A stair climber's two rubber tracks run round idlers on one 22 mm cross shaft. The shaft slides in slots in two steel side rails, and a bolt at each rail draws it back to tension the track. This part is what that bolt pulls against.

- The M8 × 40 bolt runs parallel to the rail, its axis 12 mm from the rail's inner face and level with the shaft. It screws into the shaft.
- The shaft's axis can move from 12 mm ahead of its nominal place to 4 mm behind it.
- The rail is 3 mm mild steel. It ends 30 mm behind the nominal axis and reaches 24 mm above and below it.
- Pull on the bolt: 300 N, from two runs of track at 150 N each.
- Indoor use with wet floors; 600 a year.

The bolt pulls 12 mm away from the rail, so the part is a small bracket bent about its root. I cut it by laser from 5 mm S235, weld its straight edge to the rail and coat it with the frame.

The root is 26 mm long. The bending stress there is 300 × 12 / (26 × 5² / 6) = 33 MPa, so mild steel is ample and no gusset is needed.

The plate reaches 12 mm beyond the bolt's axis, which leaves 7.5 mm of steel outside the hole. The hole is 9 mm, a clearance size: the thread is in the shaft, and the bolt's head bears on the plate. The two free corners are rounded to 6 mm. The shape is symmetrical, so the same piece serves both rails.

The model, in CadQuery:

```python
"""Tension lug."""

import cadquery as cq

THICK = 5
CLEAR = {3: 3.4, 4: 4.5, 5: 5.5, 6: 6.6, 8: 9, 10: 11}  # clearance holes, ISO 273
RAIL_Y = 87
TENSION_Y = 75

lug = (
    cq.Workplane("XY")
    .polyline([(TENSION_Y - RAIL_Y, -13), (12, -13), (12, 13), (TENSION_Y - RAIL_Y, 13)])
    .close()
    .extrude(THICK)
    .edges("|Z and >X")
    .fillet(6)
    .faces(">Z")
    .workplane(origin=(0, 0, THICK))
    .hole(CLEAR[8])
)

result = lug
```
